- Cylinder of the air drive that swivels a robot's gripper; closed at one end.
- Datum: the barrel's axis and its open mouth.
- Piston: 79.6 mm across, 16 mm long, travels 39.3 mm.
- Gland: enters the mouth by 7 mm, 79.84 mm across. Its O-ring stands out to 81.2 mm before fitting, and its groove begins 2 mm in.
- Four M6 tie screws on a 66 mm square run the barrel's full length and clamp it to the gland.
- Air: 6 bar, through an M5 fitting in the closed end, 20 mm off the axis.
- Moves with the arm, so weight matters; the seals run on the bore all day.
- 400 a year.

Seven millimetres of gland, 16 of piston and 39.3 of travel make 62.3 mm. I bore 65 mm deep, which leaves a little air at each end. The bore is 80 mm.

The tie screws set the outside. Their holes leave 3.4 mm toward the bore, and a diameter of 112 mm leaves 6 mm outside them. Six bar loads that thinnest wall with only about 7 MPa. The 9 mm floor takes 3 kN of air force and gives the M5 fitting its full thread. Overall length is 74 mm.

A sharp mouth would shave the O-ring. It opens to 81.4 mm and narrows over 2 mm, so the ring slips in and is squeezed before it reaches its place.

I turn it from 6061-T6 for weight and hard anodise it, because bare aluminium would wear under the seals.

The model, in CadQuery:

```python
"""Wrist barrel. Its mouth lies at z = 0."""

import cadquery as cq

CLEAR = {3: 3.4, 4: 4.5, 5: 5.5, 6: 6.6, 8: 9, 10: 11, 12: 13.5}  # ISO 273 medium
BARREL_D = 112
BARREL_BORE = 80
BARREL_LENGTH = 74
BARREL_FLOOR = 9
TIE_HALF = 33
BARREL_PORT = 20
BARREL_LEAD = (0.7, 2)  # width and length of the O-rings' lead-in, to ISO 3601-2


def spin(profile):
    """Turns a profile of (radius, z) about z."""
    return cq.Workplane("XZ").polyline(profile).close().revolve(360, (0, 0), (0, 1))


r, bore, floor = BARREL_D / 2, BARREL_BORE / 2, BARREL_LENGTH - BARREL_FLOOR
part = spin([(bore + BARREL_LEAD[0], 0), (r, 0), (r, BARREL_LENGTH - 1), (r - 1, BARREL_LENGTH), (0, BARREL_LENGTH), (0, floor), (bore, floor), (bore, BARREL_LEAD[1])])
part = (
    part.faces(">Z").workplane(origin=(0, 0, 0))
    .rarray(2 * TIE_HALF, 2 * TIE_HALF, 2, 2)
    .hole(CLEAR[6])
)
part = part.faces(">Z").workplane(origin=(BARREL_PORT, 0, 0)).hole(5)

result = part
```
